- Job: keep a toy robot's arm in its shoulder and stop its swing. Distances run outward from the ball's centre, in mm.
- Arm: one piece, with an 8.2 ball and a 4.6 stem that swings 30° every way. From 3.7 out the stem bends by 65°, at a radius of 4.5. Its far end has a 7.2 collar and a 6.8 ball, and the part must go on over that end and round the bend.
- Body: a split metal casting with a 10.6 bore out to 1.15, then a 9.6 rim out to about 2.2.
- Behind: an elastomer brake ends at the centre plane and presses the ball outward.
- Load: a 90 N pull on the arm. The arm itself bends at 620 N mm against the stop.
- Indoor use, handled by children, in plain sight.
- Quantity: 400,000 a year.

The throat has to pass a 7.2 mm collar and hold an 8.2 mm ball, so it is 7.5 mm. That allows a closed ring, which takes a pull as a hoop and has no seam to open.

At 90 N the ball wedges outward with about 211 N in all, or 34 N of hoop tension. Over some 2 mm² of section that is 17 MPa, which moulded PA6 carries, and it is tough enough for knocks.

A 10.5 mm flange, 1.1 mm thick, lies behind the casting's rim, and a 9.5 mm neck fills the rim to 2.2 mm. The seat is an 8.3 mm sphere with a tapered lead-in behind it. In front, a cone meets the stem at 30° and is the stop.

The model, in CadQuery:

```python
"""Shoulder ring. The hard, closed ring that keeps the ball in and stops the arm. Its throat (7.5) passes over the link's collar, but not over the ball."""

import math
import cadquery as cq

PLAY = 0.1  # a side, between pieces that locate or run on each other
SHOULDER_BALL = 8.2
SHOULDER_SWING = 30
SHOULDER_RING = [(0, 0), (5.25, 0), (5.23, 1.1), (4.75, 1.1), (4.73, 2.1), (4.6, 2.2), (0, 2.2)]  # radius, distance out from the ball's centre
RING_LEAD_D, RING_LEAD = 9, 24  # the lead-in behind its seat
RING_PLAY = 0.05
ARM_D = 4.6


def tan(degrees):
    return math.tan(math.radians(degrees))


def turned(profile):
    """A profile of (radius, distance out), revolved about the X axis."""
    points = [(x, r) for r, x in profile]
    return cq.Workplane("XY").polyline(points).close().revolve(360, (0, 0, 0), (1, 0, 0))


def pin(d, start, end, draft):
    """A round pin on the X axis, d across at start; it narrows toward end by the draft."""
    return turned([(0, start), (d / 2, start), (d / 2 - abs(end - start) * tan(draft), end), (0, end)])


def stem_room(stem_d, swing, length):
    """What a stem sweeps when it swings about the origin."""
    r = (stem_d / 2 + PLAY) / math.cos(math.radians(swing))
    return turned([(0, 0), (r, 0), (r + length * tan(swing), length), (0, length)])


ball = cq.Workplane("YZ").sphere(SHOULDER_BALL / 2 + RING_PLAY)

ring = (
    turned(SHOULDER_RING)
    .cut(ball)
    .cut(stem_room(ARM_D, SHOULDER_SWING, 4))
    .cut(pin(RING_LEAD_D, 0, 1.5, RING_LEAD))
)

result = ring
```
